A 5 kg battery, 148 mm wide and 107 mm high, slides lengthwise into a mobile robot. Two of these pieces bridge it, keep it down and centred, and carry the control board above it.

Measure from the floor plate's top, at the battery's middle line. The battery stands on the plate. Foam pads 24 mm wide and 4 mm thick, with 0.5 mm of play, go between it and the bridge at both sides and on top. M4 threads lie at 89 mm left and right. The board's underside is at 117.5 mm; each piece carries two of its holes, 96 mm apart.

Rubber buffers start 102 mm out at floor level, and sprung carriers 98 mm out from 10 mm up. The robot may be laid on its side, which puts 25 N on each bridge. Quantity: 400 a year.

Battery, play and foam fix the inside at 157 mm wide and 111.5 mm high. A bent strip does this with no joints: 2 mm mild steel, laser cut 25 mm wide to back the pads, then bent four times and zinc plated.

Laid on its side, the battery puts 25 N on one leg at about 55 mm height. Taken as a cantilever, the leg sees 25 × 55/16.7 mm³ = 82 MPa, well under the steel's 235.

The feet turn outward, so the screws can be reached with the battery in place. Each foot ends 96.5 mm out, short of the buffers and carriers. Its 4.5 mm hole at 89 mm keeps an M4 head clear of the bend.

Two 4.2 mm holes in the top, 96 mm apart, take pressed-in standoffs for the board.

CAD program (CadQuery, mm):

```python
"""Battery strap."""

import cadquery as cq

FLOOR_T = 4
SHEET_T = 2
FLOOR_Z = 70
FLOOR_TOP_Z = FLOOR_Z + FLOOR_T
CLEAR = {3: 3.4, 4: 4.5, 5: 5.5, 6: 6.6, 8: 9}  # clearance holes
STANDOFF_HOLE = 4.2
BATTERY = (148, 198, 107)
STRAP_Y = 55
STRAP_W = 25
STRAP_FOOT = 17
STRAP_SCREW_X = 89
FOAM_T = 4
PAD_GAP = 0.5
STRAP_Z = FLOOR_TOP_Z + BATTERY[2] + PAD_GAP + FOAM_T
CONTROL_HOLES = (96, 2 * STRAP_Y)

inner_x = BATTERY[0] / 2 + PAD_GAP + FOAM_T
outer_x = inner_x + SHEET_T
foot_x = inner_x + SHEET_T / 2 + STRAP_FOOT
inner_z = STRAP_Z - FLOOR_TOP_Z
outer_z = inner_z + SHEET_T
radius = SHEET_T  # inside of the bends


def bend_edges(body, heights):
    """The edges across the strap at these heights, without the ends of the feet."""
    return body.edges("|Y").filter(
        lambda e: abs(e.Center().x) < foot_x - 1
        and any(abs(e.Center().z - z) < 0.01 for z in heights)
    )


piece = (
    cq.Workplane("XZ")
    .polyline(
        [
            (-foot_x, 0),
            (-inner_x, 0),
            (-inner_x, inner_z),
            (inner_x, inner_z),
            (inner_x, 0),
            (foot_x, 0),
            (foot_x, SHEET_T),
            (outer_x, SHEET_T),
            (outer_x, outer_z),
            (-outer_x, outer_z),
            (-outer_x, SHEET_T),
            (-foot_x, SHEET_T),
        ]
    )
    .close()
    .extrude(STRAP_W / 2, both=True)
)
piece = bend_edges(piece, (SHEET_T, inner_z)).fillet(radius)
piece = bend_edges(piece, (0, outer_z)).fillet(radius + SHEET_T)

screw_holes = (
    cq.Workplane("XY")
    .pushPoints([(s * STRAP_SCREW_X, 0) for s in (1, -1)])
    .circle(CLEAR[4] / 2)
    .extrude(2 * SHEET_T, both=True)
)
standoff_holes = (
    cq.Workplane("XY", origin=(0, 0, inner_z))
    .pushPoints([(s * CONTROL_HOLES[0] / 2, 0) for s in (1, -1)])
    .circle(STANDOFF_HOLE / 2)
    .extrude(2 * SHEET_T, both=True)
)

result = piece.cut(screw_holes).cut(standoff_holes)
```
